A pool robot must weigh almost nothing in water to climb walls. Each hollow side cover has room for something that lifts.
- Datum: floor, midway between axles; x outward, y rear, z up, mm.
- Lift wanted: at least 6 N per side.
- Cavity: x 156 to 190, z 15.6 to 158.4, bounded fore and aft by arcs of radius 84.8 about the axles at y ±156, z 87, and in the corners above and below them by flat walls at y ±101.2.
- Through it pass three round cover bosses, Ø13.4, at (y,z) (−75,139), (12,134), (61,80), and a locating peg in a boss of Ø8.4 at (−50,40).
- A sensor's housing, 28.6 x 17.6, stands at (−51,129), its lead running inward.
- It must stay in the cover while that is fitted, without extra pieces.
- 2.5 m depth, years in water; 60,000 a year, the same piece for both sides if possible.

Lift comes from volume, so the block fills nearly the whole cavity: 180 long, 142 high and 34 deep, with its ends hollowed to a radius of 85.5 to clear the cover's walls. After the holes, about 0.73 litres remain, which lifts 7 N. Closed-cell foam keeps that lift if a cover cracks, where a hollow moulding would flood.

The block is foamed to shape in a two-part mould, with all holes running straight through along the draw. Those for the three bosses are 12.6 across on bosses of 13.4, so the foam grips them, and the block stays in the cover without glue. The peg's hole, 9.4, and the sensor's pocket, 29.2 x 18.2, are free, since three grips are enough. The lead leaves through the same pocket.

The holes taper by only 0.7 over the depth, for the draw, so the same block serves on either side, pushed on from its other face. There the grip runs from 1.5 at the bosses' feet to 0.3 at their tips, and the sensor's pocket is 0.1 tight at the housing's foot, which the foam takes up.

The part in build123d (millimetres):

```python
"""Side float. Fills a side cover and grips its bosses. The two side floats and a third round the pump's duct leave the flooded robot about 4 N of weight in water, midway between the axles; the 11 N of jet and suction hold that on a wall."""

from math import copysign, radians, tan
from build123d import *

WALL = 3.5  # chassis, shell and motor box
THIN = 3  # lids, covers, wheels and the basket
DRAFT = 0.6  # degrees, on ribs, bosses and bores
BOSS = 7.6
WELL = 9  # takes a screw's head and the driver
AXLE_Y, AXLE_Z = 156, 87
WHEEL_R = 80
SIDE_FROM, SIDE_FACE, SIDE_END, SIDE_GAP = 156, 193.5, 113, 1.5
SIDE_SCREWS = [(-75, 139), (12, 134), (61, 80)]
SIDE_PEG = (-50, 40)
SIDE_EYE = (-51, 129)
SENSOR_W = 24
SENSOR_H = 13


def side(x):
    """The plane across the axles at x; its sketches are drawn in y and z."""
    return Plane.YZ.offset(x)


def lean(height, angle=DRAFT):
    return height * tan(radians(angle))


def oblong(xs, ys, r=0, grow=0):
    """A rectangle with round corners; a single x is its half width."""
    xs = xs if isinstance(xs, tuple) else (-xs, xs)
    with BuildSketch() as sketch:
        with Locations((sum(xs) / 2, sum(ys) / 2)):
            w, h = abs(xs[1] - xs[0]) + 2 * grow, abs(ys[1] - ys[0]) + 2 * grow
            RectangleRounded(w, h, r + grow) if r else Rectangle(w, h)
    return sketch.face()


def centred(w, h, at=(0, 0), r=0):
    return oblong((at[0] - w / 2, at[0] + w / 2), (at[1] - h / 2, at[1] + h / 2), r)


def disc(d, at=(0, 0)):
    return Pos(*at) * Face(Wire.make_circle(d / 2))


def prism(sketch, plane, height, draft=DRAFT):
    """The sketch drawn out from the plane, its sides leaning in by the draft."""
    way = plane.z_dir * copysign(1, height)
    solid = Solid.extrude(plane * sketch, way * abs(height))
    sides = [face for face in solid.faces() if abs(face.normal_at().dot(way)) < 0.5]
    return solid.draft(sides, Plane(plane.origin, z_dir=way), draft) if draft else solid


def peg(plane, at, d, height, draft=DRAFT):
    foot = Plane(plane.from_local_coords((*at[:2], 0)), plane.x_dir, plane.z_dir * copysign(1, height))
    if not draft:
        return Solid.make_cylinder(d / 2, abs(height), foot)
    return Solid.make_cone(d / 2, d / 2 - lean(abs(height), draft), abs(height), foot)


def pad(sketch, plane, height, draft=DRAFT):
    add(prism(sketch, plane, height, draft))


def pocket(sketch, plane, height, draft=DRAFT):
    add(prism(sketch, plane, height, draft), mode=Mode.SUBTRACT)


def bores(plane, spots, d, height, draft=0):
    add([peg(plane, at, d, height, draft) for at in spots], mode=Mode.SUBTRACT)


under = side(SIDE_FACE - WALL)
deep = SIDE_FROM - SIDE_FACE + WALL
field = oblong(SIDE_END - 23, (AXLE_Z - WHEEL_R + 9, AXLE_Z + WHEEL_R - 9)) - [disc(2 * (WHEEL_R + SIDE_GAP + THIN + 1), (y, AXLE_Z)) for y in (AXLE_Y, -AXLE_Y)]
with BuildPart() as block:
    pad(field, under, deep, 0.6)
    bores(under, SIDE_SCREWS, WELL + 3.6, deep, DRAFT)
    bores(under, [SIDE_PEG], BOSS + 1.8, deep, DRAFT)
    pocket(centred(SENSOR_W + 5.2, SENSOR_H + 5.2, SIDE_EYE, 3), under, deep)

result = block.part
```
